Under a pool cleaner's hinged lid, this part carries the pump's jet rearward to an outlet grille. It opens with the lid. Origin: midway between its two fixing points on top of a flat plate; y forward, z up.

- Fixings: 3.5 mm screws from below at x = ±30.
- Pump outlet, fixed in the hull: rear edge at y = 119.4; outside 99 mm wide at the plate, narrowing 1° a side, 30 mm high.
- Sill below that outlet: y = 115.4 to 118.9, top 0.2 mm under the plate's level.
- Next ramp: butts at y = −17.3, 102 mm wide, underside of its floor at z = 22.5.
- Lid underside: on the centre line, z about 57 at the pump, 80 at y = 66, 72 at y = 0; at x = ±50, about 54, 72 and 70.
- Grille flange needs support at x = ±37 and outward, at z about 71 (y = 14) and 68 (y = −8).
- Lid hinge: y = −85.5, z = 27.
- 15 m³/h; leaks return to the pump.
- Sun, chlorine; 60,000 a year.

The lid already forms a roof, so the duct is an open trough. It moulds in ASA with a plain core from above; the walls lean out by 0.6° to release it. Their tops follow the lid's underside with a gap of 0.15 mm, which keeps leakage small without a seal.

The trough is 97 mm wide inside. Its floor starts flat on the plate and curves up to meet the next ramp, so the jet begins to rise before the grille.

At the pump the walls step out into a collar. Its mouth is about 1 mm wider than the pump's outlet and laps it by about 1.5 mm. With the hinge far behind, the collar comes down almost vertically over the outlet as the lid shuts, so the joint needs no catch. The floor runs on over the sill for the same reason.

Four fins on the side walls stand under the grille's flange. Two bosses below the rising floor take the screws, out of the stream.

The model, in CadQuery:

```python
"""Duct. A trough, roofed by the lid, that takes the jet from the pump's outlet to the grille. Its floor laps the sill below that outlet.
Drawn in the whole cleaner's coordinates: the brief's origin lies at (0, -50, 182.8), with the same axes."""

import math
import cadquery as cq

WALL = 2.5
DRAFT = 1.0
FINE_DRAFT = 0.6  # the trough's walls
SEAM_GAP = 0.6
LEAD_IN = 0.5
ST35 = (2.75, 3.9, 7.5)
STATIONS = [
    (0, -162, 0, -129.5, 9, 0.6, 0.14, 0, -115),
    (62, -160, 56, -127, 9, 0.6, 0.2, 19, -114),
    (110, -152, 99, -121, 8, 0.6, 0.34, 33, -110),
    (143, -137, 125, -109, 7, 0.6, 0.46, 41, -101),
    (163, -116, 138, -92, 7, 0.6, 0.54, 45, -87),
    (174, -86, 144, -68, 8, 0.6, 0.6, 46, -68),
    (181, -44, 148, -36, 9, 0.6, 0.62, 45, -44),
    (184, 9, 151, 9, 9, 0.6, 0.62, 42, -20),
    (182, 64, 153, 60, 10, 1, 0.62, 39, -4),
    (177, 111, 153, 104, 11, 4, 0.6, 36, 5),
    (167, 147, 148, 130, 15, 11, 0.5, 32, 10),
    (148, 174, 133, 143.5, 23, 21, 0.34, 27, 13),
    (116, 190, 106, 151.5, 31, 33, 0.22, 20, 15),
    (64, 198, 60, 157, 36, 42, 0.15, 11, 16),
    (0, 200, 0, 159, 36.5, 45, 0.15, 0, 16.5),
]
RIM_Z, RIM_FALL = 208.5, 0.135  # the plane on which the lid, and the fixed deck ahead of it, sit: its height at Y = 0, its fall toward the front
CROWN_X = (0, 47, 90, 135, 175)
CROWN = [(-140, 246, 243, 240, 237, 233), (-90, 251, 248, 242, 236, 230), (-40, 257, 253, 244, 234, 225), (10, 260, 255, 242, 227, 215), (60, 246, 243, 232, 219, 207), (115, 224, 222, 217, 208, 198), (175, 201, 200, 198, 194, 188)]
PLATEAU_Z, PLATEAU_TILT = 264, 7  # the flat that holds the grille
SHOULDER = 6
PANEL_Z = 180.3
DUCT_X, DUCT_FRONT, DUCT_END, OUTLET_Z, DUCT_GAP = 51, 67.2, -67.2, 213.2, 0.15
COLLAR_X = 52.6
COLLAR_Y = (53, 71)
DUCT_SCREWS = [(-30, -50), (30, -50)]
GUIDE_X = 50
PLATEAU = cq.Plane((0, 0, PLATEAU_Z), (1, 0, 0), (0, -math.sin(math.radians(PLATEAU_TILT)), math.cos(math.radians(PLATEAU_TILT))))
RIM = cq.Plane((0, 0, RIM_Z), (1, 0, 0), (0, RIM_FALL, 1))


def slope(degrees):
    return math.tan(math.radians(degrees))


def both(half):
    """An outline from its right half."""
    return [*half, *((-x, y) for x, y in reversed(half))]


def box(x0, x1, y0, y1):
    return [(x0, y0), (x1, y0), (x1, y1), (x0, y1)]


def outline(corners, inset=0):
    """The corners (x, y) of a closed outline, moved inward by inset."""
    points = [cq.Vector(x, y, 0) for x, y in corners]
    hand = math.copysign(1, sum(a.cross(b).z for a, b in zip(points, points[1:] + points[:1])))
    moved = []
    for k, p in enumerate(points):
        a, b = (p - points[k - 1]).normalized(), (points[(k + 1) % len(points)] - p).normalized()
        reach = hand * inset / (1 + a.dot(b))
        moved.append((p.x - (a.y + b.y) * reach, p.y + (a.x + b.x) * reach))
    return moved


def prism(corners, z0, z1, draft=DRAFT, inset=0):
    """The outline at z0, drawn to z1 and narrowing by the draft (a negative draft widens it)."""
    return (
        cq.Workplane("XY", origin=(0, 0, z0))
        .polyline(outline(corners, inset)).close()
        .workplane(offset=z1 - z0)
        .polyline(outline(corners, inset + abs(z1 - z0) * slope(draft))).close()
        .loft(ruled=True)
    )


def cone(at, d, z0, z1, draft=DRAFT):
    """A round post of diameter d at z0, narrowing toward z1."""
    h = z1 - z0
    return cq.Workplane(obj=cq.Solid.makeCone(d / 2, d / 2 - h * slope(draft), h, cq.Vector(*at, z0)))


def bore(at, d, mouth, end):
    """A cored hole with a lead-in at its mouth."""
    r = d / 2
    profile = [(0, mouth - 0.1), (r + LEAD_IN + 0.1, mouth - 0.1), (r, mouth + LEAD_IN), (r - (end - mouth) * slope(0.5), end), (0, end)]
    return cq.Workplane("XZ", origin=(*at, 0)).polyline(profile).close().revolve(360, (0, 0, 0), (0, 1, 0))


def below(plane, z=0):
    """All that lies under that level of the plane."""
    return cq.Workplane(plane).workplane(offset=z).rect(900, 900).extrude(-400)


def bezier(points, t):
    return points[0] if len(points) == 1 else bezier([a + (b - a) * t for a, b in zip(points, points[1:])], t)


def ring(profiles):
    """A solid round the whole robot, from a profile at each place of its right half, capped flat at both ends."""
    bands = [[plan_curve(points) for points in zip(*curve)] for curve in zip(*profiles)]
    faces = [face for wires in bands for face in cq.Solid.makeLoft(wires, len(wires) == 2).Faces()]
    caps = [cq.Face.makeFromWires(bands[0][0]), cq.Face.makeFromWires(bands[-1][-1])]
    return cq.Solid.makeSolid(cq.Shell.makeShell(faces + caps)).fix()


def through(knots, values, t):
    """The value at t on the cubic through the four nearest knots."""
    first = min(max(sum(knot <= t for knot in knots) - 2, 0), len(knots) - 4)
    near = range(first, first + 4)
    return sum(values[i] * math.prod((t - knots[j]) / (knots[i] - knots[j]) for j in near if j != i) for i in near)


def stations():
    """STATIONS with a faired row between each two."""
    flip = lambda r: (-r[0], r[1], -r[2], *r[3:7], -r[7], r[8])
    rows, out = [flip(STATIONS[1]), *STATIONS, flip(STATIONS[-2])], []
    for a, b, c, d in zip(rows, rows[1:], rows[2:], rows[3:]):
        out += [b, tuple((9 * (q + r) - p - s) / 16 for p, q, r, s in zip(a, b, c, d))]
    return out + [STATIONS[-1]]


def rim_z(y):
    return RIM_Z - RIM_FALL * y


def plan_curve(points):
    """A closed smooth wire from the points of its right half."""
    ends = [cq.Vector(points[1].x, 0, 0), cq.Vector(-points[-2].x, 0, 0)]
    right = cq.Edge.makeSpline(list(points), tangents=ends, parameters=list(range(len(points))), scale=False)
    return cq.Wire.assembleEdges([right, right.mirror("YZ")])


def crown_z(p):
    return through([row[0] for row in CROWN], [through((-CROWN_X[1], *CROWN_X), (row[2], *row[1:]), p.x) for row in CROWN], p.y)


def dome(inset=0):
    """Lid and deck as one solid, or the room that lies inset under their skin: a leaning side, a round shoulder, and a top that sweeps up to the flat."""
    def profile(row):
        foot, lean, flat, drop = cq.Vector(row[2], row[3], 0), row[6], cq.Vector(row[7], row[8], 0), 1.05 * inset
        inward, shoulder, h = (foot - cq.Vector(row[0], row[1], 0)).normalized(), SHOULDER - 0.6 * inset, 15
        lifted = lambda p, z: cq.Vector(p.x, p.y, z)

        def side(h):
            p = foot + inward * (SEAM_GAP + lean * h + inset * math.hypot(1, lean))
            return lifted(p, rim_z(p.y) + h)

        for _ in range(4):
            h += crown_z(side(h)) - drop - side(h).z
        edge, hump = side(h) + inward * shoulder, PLATEAU_Z + flat.y * slope(PLATEAU_TILT) - crown_z(flat)
        top = [lifted(p, crown_z(p) + hump * (k / 6) ** 5 - drop) for k in range(7) for p in [edge + (flat - edge) * (k / 6)]]
        wall_top = side(h - shoulder / math.hypot(1, lean))
        return [[side(-4), wall_top], [bezier([wall_top, side(h), top[0]], t) for t in (0, 0.5, 1)], top]
    return ring([profile(row) for row in stations()])


GRILLE_DEPTH = 6


def duct_body(inset, past=0):
    """The trough, which steps out to its collar; or the room in it, which runs past the rear end."""
    floor = [(90, 290), (90, PANEL_Z + WALL), (12, PANEL_Z + WALL), (-90, 212), (-90, 290)]
    plan = both([(DUCT_X, DUCT_END - past - inset), (DUCT_X, COLLAR_Y[0] - 2), (COLLAR_X, COLLAR_Y[0]), (COLLAR_X, COLLAR_Y[1])])
    over_floor = (
        cq.Workplane("YZ")
        .polyline(outline(floor, inset)).close()
        .extrude(80, both=True)
        .edges(cq.selectors.NearestToPointSelector((0, *floor[2])))
        .fillet(90 - inset)
    )
    return prism(plan, PANEL_Z, 265, -FINE_DRAFT, inset).intersect(over_floor)


def duct_mouth():
    """The opening in the collar, whose cheeks and lintel lap the pump's outlet by about 1.5."""
    return prism(box(-GUIDE_X - 0.2, GUIDE_X + 0.2, DUCT_FRONT, 80), PANEL_Z, OUTLET_Z)


def under_roof():
    """The room under the lid, which roofs the duct and the next ramp."""
    return dome(WALL + DUCT_GAP).fuse(below(RIM, -3).val())


def grille_fins(body, places):
    """Stand under the grille's flange."""
    room = below(PLATEAU, -GRILLE_DEPTH - 0.05)
    return [prism(box(min(s * 37, s * 52), max(s * 37, s * 52), y - 1.1, y + 1.1), 190, 262, 0.5).intersect(body).intersect(room) for s in (-1, 1) for y in places]


foot = PANEL_Z + WALL
duct = duct_body(0).cut(duct_body(WALL, 8)).cut(duct_mouth())
for fin in grille_fins(duct_body(1), (-36, -58)):
    duct = duct.union(fin)
duct = duct.intersect(under_roof())
for p in DUCT_SCREWS:
    duct = duct.union(cone(p, ST35[2], foot, 215, -DRAFT).cut(duct_body(1.2)))
    duct = duct.cut(bore(p, ST35[0], foot, foot + 16))

result = duct
```
